The slurry pan of a wafer grinder empties through two outlets in its floor, and each needs a stub for a hose. That makes 80 a year.

The pan is 1.5 mm stainless 304 and has a 32 mm hole at each outlet. Below it a rubber cuff for 35 mm pipe, 24 mm long, is pushed on from underneath and held by a band clip, which is tightened by hand tool in place. The hole's axis lies 26 mm from the side of the cast bed, and the cuff is 45 mm across.

Deionised water with silicon and diamond dust runs through, by gravity only. The site supplies 20 L/min, and one outlet must take all of it if the other is blocked. Nothing may catch the sludge on its way down, and the joint to the pan must stay tight while the hose is pulled on and off.

Sludge settles on any ledge, so the stub continues the pan's hole without a step. Tube of 35 mm outside with a 1.5 mm wall has a bore of 32 mm, the same as the hole, and fits the cuff directly.

All 20 L/min through one stub is 333 cm³/s on 8.04 cm², or 0.41 m/s.

It is 50 mm long. The cuff covers the lower 24 mm, and the 26 mm above leave room for fingers between cuff and pan. The tube passes the bed's side at 8.5 mm and the cuff at 3.5 mm.

I take 304, like the pan, since it stands deionised water and welds to the pan without trouble. The wall matches the sheet too, so both melt evenly. The piece is simply sawn square from tube, welded under the hole all round, and passivated together with the pan. The weld takes the pull of the hose and needs no seal that could age.

The part in CadQuery (millimetres):

```python
"""Drain stub."""

import cadquery as cq

SHEET = 1.5
DRAIN_D = 35
DRAIN_L = 50

result = (
    cq.Workplane("XY")
    .circle(DRAIN_D / 2)
    .circle(DRAIN_D / 2 - SHEET)
    .extrude(-DRAIN_L)
)
```
